In a crawler's camera lift, a lever inside a sealed housing must turn two links outside it. Distances count both ways from the lever's middle. The lever is 12 mm wide and has a 13.2 mm square hole with 1.8 mm corner chamfers. Bronze bushes of 13 mm bore reach from 6.15 to 24.3 mm, each holding an O-ring at 18 mm that stands open to 12.3 mm. The links are 6 mm thick, start at 24.5 mm and have 9 mm square holes, parallel to the lever's when fitted. They must sit without end play.

The lever brings up to 32 N m, shared by the links, over a swing of 32.5°. In a head-on bump with the lift folded, each link pulls sideways with 1.7 kN and twists its square with 25 N m. Sewage outside; 30 a year.

Torque has to leave a sealed housing at both ends, so I use one through shaft with three squares in line. Being symmetrical, it fits either way round.

It is turned from 420 stainless, and the squares are milled. Each outer square is 8.9 mm across and carries up to 25 N m in the bump: 25,000 / (0.208 x 8.9³) = 171 MPa in shear, slightly more with the screw hole in its middle. The pull of 1.7 kN at 3 mm adds about 60 MPa of bending at its corners. It also shears the walls beside the screw hole with up to 70 MPa, in the middle of a flat, where the twist is worst: about 250 MPa in all. Annealed 420 yields at about 200 MPa in shear, so the bar must be bought quenched and tempered, with a yield strength of at least 500 MPa, which is 290 MPa in shear.

The middle collar is 16 mm over its corners, with flats at 13.16 mm. Standing between the bushes, it also locates the shaft endways, with 0.15 mm a side.

The ends are 12 mm across, so they pass the O-rings freely. A 15° cone then spreads the rings onto the 12.96 mm journals. The shaft stops 0.2 mm short of the links' outer faces, and M5 end screws with 15 mm washers, which span the square holes, clamp them on its shoulders.

CAD program (build123d, mm):

```python
"""Lift shaft. It fits either way round, at any quarter turn."""

import math
from build123d import *

PITCH = {1.6: 0.35, 2: 0.4, 2.5: 0.45, 3: 0.5, 4: 0.7, 5: 0.8, 6: 1, 8: 1.25}
LEAD_IN = 0.5
SLIP = 0.04
LIFT_SHAFT = 13
LIFT_SQUARE = 9
LINK_SQUARE_PLAY = 0.1  # off the shaft's outer squares; the end screws clamp the links on its shoulders
LIFT_NOSE, LIFT_CONE = 12, 15  # the shaft's ends pass its O-rings freely, and a cone of so many degrees leads them onto the journals
LIFT_COLLAR = 16
LEVER_SQUARE = 13.2
LEVER_W = 12
LINK_T = 6
LINK_X = 24.5
LIFT_SHAFT_END = LINK_X + LINK_T - 0.2
DOWN = (Align.CENTER, Align.CENTER, Align.MAX)
X = Vector(1, 0, 0)
Z = Vector(0, 0, 1)


def facing(origin, way, x_dir=None):
    """A place whose Z points the given way."""
    return Plane(origin, z_dir=way, x_dir=x_dir).location


def underneath(points, z):
    return [facing((x, y, z), -Z, X) for x, y in points]


def outline(points, plane=Plane.XY):
    """A polygon; a third number rounds that corner, or chamfers it if it is negative."""
    with BuildSketch(plane) as drawn:
        with BuildLine():
            Polyline(*[p[:2] for p in points], close=True)
        make_face()
        for p in points:
            if len(p) > 2:
                corner = drawn.vertices().sort_by_distance((p[0], p[1], 0))[0]
                fillet(corner, p[2]) if p[2] > 0 else chamfer(corner, -p[2])
    return drawn.sketch


def turned(*points):
    """Half the section of a round piece, from (diameter, z) corners."""
    return outline([(p[0] / 2, *p[1:]) for p in points], Plane.XZ)


def drill(places, d, depth, lead_in=0):
    with Locations(*places):
        Cylinder(d / 2, depth, align=DOWN, mode=Mode.SUBTRACT)
        if lead_in:
            Cone(d / 2 - lead_in, d / 2 + lead_in, 2 * lead_in, align=DOWN, mode=Mode.SUBTRACT)


def tap(places, m, depth, pitch=None):
    """A blind thread, with its core hole two pitches deeper."""
    pitch = pitch or PITCH[m]
    drill(places, m, depth)
    drill(places, round((m - pitch) * 20 + 0.01) / 20 if m != 8 else 6.8, depth + 2 * pitch)


LIFT_CONE_AT = LINK_X - (LIFT_SHAFT - SLIP - LIFT_NOSE) / 2 / math.tan(math.radians(LIFT_CONE))


def lift_shaft_blank():
    half = [(LIFT_COLLAR, LEVER_W / 2), (LIFT_SHAFT - SLIP, LEVER_W / 2), (LIFT_SHAFT - SLIP, LIFT_CONE_AT), (LIFT_NOSE, LINK_X), (LIFT_NOSE, LIFT_SHAFT_END, -LEAD_IN), (0, LIFT_SHAFT_END)]
    return turned(*[(d, -z, *corner) for d, z, *corner in half[::-1]], *half)


with BuildPart() as shaft:
    revolve(lift_shaft_blank(), Axis.Z)
    for s in (1, -1):
        with BuildSketch(Plane.XY.offset(s * LINK_X)):
            Circle(LIFT_SHAFT)
            Rectangle(LIFT_SQUARE - LINK_SQUARE_PLAY, LIFT_SQUARE - LINK_SQUARE_PLAY, mode=Mode.SUBTRACT)
        extrude(amount=s * LINK_T, mode=Mode.SUBTRACT)
    with BuildSketch():
        Circle(LIFT_COLLAR)
        Rectangle(LEVER_SQUARE - SLIP, LEVER_SQUARE - SLIP, mode=Mode.SUBTRACT)  # the lever's square
    extrude(amount=LEVER_W, both=True, mode=Mode.SUBTRACT)
    tap([Pos(0, 0, LIFT_SHAFT_END), *underneath([(0, 0)], -LIFT_SHAFT_END)], 5, 10)

result = shaft.part
```
